Each of a hexacopter's six arms needs a member between the hinge socket at the body and the pod that carries the motor.

- Datum: the floor of the socket's seat. The seat is 28.2 mm in diameter and 40 mm deep.
- The pod's seat has the same diameter and runs from 329 to 367 mm.
- The rotor's axis is at 407 mm. It gives up to 50 N, square to the arm.
- The socket has a 3.1 mm rivet hole in each side, at 24.5 mm on one and 28 mm on the other.
- The pod has a level 3.1 mm rivet hole in each side, at 346 mm. The rotor must end up canted 3 degrees about the arm, to the left on three arms and to the right on three.
- A plug 15.3 mm across its corners is drawn through the arm.
- 1,800 a year.

The seats and the plug call for a round, hollow member. I use drawn aluminium tube, 28 x 0.8 mm and 367 mm long. Tube is drawn to 0.1 mm, so it always enters the 28.2 mm seats; a 0.4 mm chamfer at each end helps it in.

The worst bending is at the socket's mouth: 50 N x 367 mm / 452 mm³ = 41 MPa, well within 6061-T6. The socket's rivet holes lie in the sides, near the neutral axis, so they cost little strength. The tube weighs about 68 g.

The holes also set the cant. Each root hole goes through one wall only, and because they are staggered the tube fits one way up. At 346 mm there are two holes, one on each side and each 3 degrees off level. The pod is riveted through one or the other, so a single part serves both hands. All are drilled in a jig.

CAD program (CadQuery, mm):

```python
"""Arm tube. It stands on the datum, z = 0, and its upper side in flight faces -x.

SOCKET_FLOOR, RIVET_X and ARM_L count from the arm's hinge pin, 8 before the datum; NECK_FLOOR and NECK_RIVET_X count from the rotor's axis.
"""

from math import cos, radians, sin
import cadquery as cq

SOCKET_FLOOR = 8
TUBE_D = 28
TUBE_WALL = 0.8
TUBE_CHAMFER = 0.4
RIVET_X = {-1: 32.5, 1: 36}  # by side: staggered, so that the tube, whose far holes set the rotor's cant, fits one way up only
RIVET_HOLE = 3.1
ARM_L, ROTOR_CANT = 415, 3
NECK_FLOOR = 40
NECK_RIVET_X = -61  # one rivet, on the side that the cant lifts, keeps the pod from turning on the tube


def turned(point, angle):
    """A point of a plane, turned about the origin."""
    c, s = cos(radians(angle)), sin(radians(angle))
    return point[0] * c - point[1] * s, point[0] * s + point[1] * c


ARM_TUBE_L = ARM_L - NECK_FLOOR - SOCKET_FLOOR


def make_tube(d, wall, length, lead_in=0.0):
    tube = cq.Workplane("XY").circle(d / 2).extrude(length)
    if lead_in:
        tube = tube.edges("%CIRCLE").chamfer(lead_in)
    return tube.cut(cq.Workplane("XY").circle(d / 2 - wall).extrude(length))


CANT_HOLES, CANT_HOLE_Z = [turned((0, s), s * ROTOR_CANT) for s in (-1, 1)], ARM_L + NECK_RIVET_X - SOCKET_FLOOR  # one hole for each hand of cant

tube = make_tube(TUBE_D, TUBE_WALL, ARM_TUBE_L, TUBE_CHAMFER)
for s, x in RIVET_X.items():
    tube = tube.cut(cq.Workplane("XZ", origin=(0, 0, x - SOCKET_FLOOR)).circle(RIVET_HOLE / 2).extrude(-s * TUBE_D))
for towards in CANT_HOLES:
    plane = cq.Plane(origin=(0, 0, CANT_HOLE_Z), xDir=(0, 0, 1), normal=(*towards, 0))
    tube = tube.cut(cq.Workplane(plane).circle(RIVET_HOLE / 2).extrude(TUBE_D))

result = tube
```
